- Carries a slipping sprocket drive on a 20 mm shaft with a 6 x 6 key (DIN 6885). Lengths run from the rear face.
- An M5 x 6 set screw bears on the key at 4 mm.
- A friction ring, 65 mm outside and 35.3 mm bore, presses on a flat face at 12.8 mm.
- A bush bored 35 H7 runs between 16 and 23.2 mm with the usual sprocket, and may drift 1.8 mm further with the widest.
- From 23.7 mm outward, a plate and a washer slide and must not turn. Their holes are 35.3 mm round, 30.8 mm across two flats.
- An M35 x 1.5 nut has its near face between 31 and 38.3 mm, with 5 turns engaged.
- Loads: 54 N m from the key, half leaving through the friction face and half through the plate; 3.6 kN between nut and friction face.
- Room: 75 mm across, 55 mm long.
- Dry, indoors. 10,000 a year.

The shape is a wide flange on a slim barrel. Turned from a 65 x 48 mm steel slug of 1.25 kg, most of it would be chips, so it is sand cast in iron and machined where it mates.

It is cast solid. The boss, 39 mm at the flange, is about as thick as the barrel, so metal can feed through it. The flange is 3.6 mm thick, backed by three ribs 13 mm wide. One rib lies opposite the keyway, which leaves the set screw open between the other two.

The barrel is 34.95 mm, which gives the bush its running play. Its flats are 30.6 mm apart and start at 23.2 mm, where the bush's travel ends with the usual sprocket. They lie square to the keyway; under a flat, the keyway would leave only 15.3 - 12.8 = 2.5 mm of wall.

A relief 1.5 mm wide and 0.4 mm deep lets the tool finish both barrel and face. At 48 mm long with a 1.8 mm end chamfer, the barrel has full thread up to 46.2 mm, which gives the nut its 5 turns.

The part in FreeCAD (millimetres):

```python
"""Hub."""

import math

import FreeCAD as App
import Part
from FreeCAD import Vector

OUTER_D, LENGTH = 65, 48
FLANGE_BACK, FLANGE_FACE = 9.2, 12.8
BOSS_D, BOSS_CHAMFER, DRAFT = 39, 0.5, 3
RIBS = 3  # evenly spaced, one opposite the keyway
RIB_W, RIB_AT_RIM, RIB_SLOPE = 13, 6.8, 23
CAST_FILLET, CAST_CORNER, CAST_ROUND = 3, 5, 2
THREAD_D = 35
BARREL_D = THREAD_D - 0.05  # the bush's running fit, and the thread's 6g crest
BARREL_CHAMFER, RIM_CHAMFER = 1.8, 0.3
RELIEF_W, RELIEF_DEPTH = 1.5, 0.4
FLATS, FLAT_PLAY = 30.8, 0.2
BORE_D, BORE_CHAMFER = 20, 0.8  # ISO 286 shaft bore 20 H7
KEY_W, KEY_DEPTH = 6, 2.8  # DIN 6885 keyway for a 6 x 6 key
KEY_FLOOR = BORE_D / 2 + KEY_DEPTH
SCREW_D = 5
SCREW_AT = 4
FACING_T = 3.2
USUAL_SPROCKET = 7.2
BUSH_AT = FLANGE_FACE + FACING_T
FLAT_END = BUSH_AT + USUAL_SPROCKET  # the barrel is round where the bush floats


def hollow_outline(z, grow):
    """Outline of the hollow between two ribs, about the x axis, grown outwards by the draft."""
    def polar(r, angle):
        return Vector(r * math.cos(angle), r * math.sin(angle), z)

    def mirrored(p):
        return Vector(p.x, -p.y, p.z)

    rib = math.pi / RIBS
    to_rib = rib + math.pi / 2
    corner = CAST_CORNER + grow
    inner_r, outer_r = BOSS_D / 2 + CAST_CORNER, OUTER_D - CAST_CORNER  # the corners' centres
    inner = rib - math.asin((RIB_W / 2 + CAST_CORNER) / inner_r)
    outer = rib - math.asin((RIB_W / 2 + CAST_CORNER) / outer_r)
    c1, c2 = polar(inner_r, inner), polar(outer_r, outer)

    def on_corner(c, angle):
        return c + Vector(corner * math.cos(angle), corner * math.sin(angle), 0)

    a = on_corner(c1, inner + math.pi)
    ab = on_corner(c1, (inner + math.pi + to_rib) / 2)
    b = on_corner(c1, to_rib)
    c = on_corner(c2, to_rib)
    cd = on_corner(c2, (to_rib + outer) / 2)
    d = on_corner(c2, outer)
    return Part.Wire([
        Part.Arc(mirrored(a), Vector(BOSS_D / 2 - grow, 0, z), a).toShape(),
        Part.Arc(a, ab, b).toShape(),
        Part.LineSegment(b, c).toShape(),
        Part.Arc(c, cd, d).toShape(),
        Part.Arc(d, Vector(OUTER_D + grow, 0, z), mirrored(d)).toShape(),
        Part.Arc(mirrored(d), mirrored(cd), mirrored(c)).toShape(),
        Part.LineSegment(mirrored(c), mirrored(b)).toShape(),
        Part.Arc(mirrored(b), mirrored(ab), mirrored(a)).toShape(),
    ])


def hub_back(d=OUTER_D, rear=0, face=FLANGE_FACE):
    """Boss, flange and ribs as cast: a disc with a conical back, hollowed between the ribs."""
    slope = math.tan(math.radians(RIB_SLOPE))
    draft = math.tan(math.radians(DRAFT))

    hollow = Part.makeLoft([hollow_outline(FLANGE_BACK, 0),
                            hollow_outline(FLANGE_BACK - FLANGE_FACE, FLANGE_FACE * draft)], True, True)
    floor = [e for e in hollow.Edges if e.CenterOfMass.z > FLANGE_BACK - 0.01]
    hollow = hollow.makeFillet(CAST_FILLET, floor)
    hollows = [hollow.rotated(Vector(0, 0, 0), Vector(0, 0, 1), i * 360 / RIBS) for i in range(RIBS)]

    rim_z = RIB_AT_RIM + (d - OUTER_D) / 2 * slope
    profile = Part.makePolygon([
        Vector(0, 0, rear),
        Vector(OUTER_D / 2 - (RIB_AT_RIM - rear) / slope, 0, rear),
        Vector(d / 2, 0, rim_z),
        Vector(d / 2, 0, face),
        Vector(0, 0, face),
        Vector(0, 0, rear),
    ])
    back = Part.Face(profile).revolve(Vector(0, 0, 0), Vector(0, 0, 1), 360)
    back = back.cut(hollows)

    # crests: where the hollows' walls meet the conical back
    crests = []
    for e in back.Edges:
        p = e.valueAt((e.FirstParameter + e.LastParameter) / 2)
        r = math.hypot(p.x, p.y)
        if BOSS_D / 2 - 1 < r < d / 2 - 0.1 and abs(p.z - rim_z + (d / 2 - r) * slope) < 0.01:
            crests.append(e)
    back = back.makeFillet(CAST_ROUND, crests)

    # the boss stands full to the rear face, round the set screw
    boss_h = FLANGE_BACK - rear
    boss = Part.makeCone(BOSS_D / 2 - boss_h * draft, BOSS_D / 2, boss_h, Vector(0, 0, rear))
    return back.fuse(boss).removeSplitter()


hub = hub_back()
hub = hub.makeChamfer(BOSS_CHAMFER, [min(hub.Edges, key=lambda e: e.CenterOfMass.z)])
hub = hub.makeChamfer(RIM_CHAMFER, [max(hub.Edges, key=lambda e: e.CenterOfMass.z)])

# barrel
barrel = Part.makeCylinder(BARREL_D / 2, LENGTH - FLANGE_FACE, Vector(0, 0, FLANGE_FACE))
barrel = barrel.makeChamfer(BARREL_CHAMFER, [max(barrel.Edges, key=lambda e: e.CenterOfMass.z)])
hub = hub.fuse(barrel).removeSplitter()

# relief at the barrel's root
relief = Part.makeCylinder(THREAD_D / 2, RELIEF_W, Vector(0, 0, FLANGE_FACE))
relief = relief.cut(Part.makeCylinder(BARREL_D / 2 - RELIEF_DEPTH, RELIEF_W, Vector(0, 0, FLANGE_FACE)))
hub = hub.cut(relief)

# flats
flat_w = FLATS - FLAT_PLAY
for y in (flat_w / 2, -flat_w / 2 - THREAD_D):
    hub = hub.cut(Part.makeBox(2 * THREAD_D, THREAD_D, LENGTH, Vector(-THREAD_D, y, FLAT_END)))

# bore
hub = hub.cut(Part.makeCylinder(BORE_D / 2, LENGTH + 2, Vector(0, 0, -1)))
bore_edges = [e for e in hub.Edges
              if isinstance(e.Curve, Part.Circle) and abs(e.Curve.Radius - BORE_D / 2) < 1e-4]
hub = hub.makeChamfer(BORE_CHAMFER, bore_edges)

# keyway
hub = hub.cut(Part.makeBox(KEY_FLOOR, KEY_W, LENGTH, Vector(0, -KEY_W / 2, 0)))

# set screw's thread
hub = hub.cut(Part.makeCylinder(SCREW_D / 2, OUTER_D / 2, Vector(0, 0, SCREW_AT), Vector(1, 0, 0)))

result = hub.removeSplitter()
Part.show(result)
```
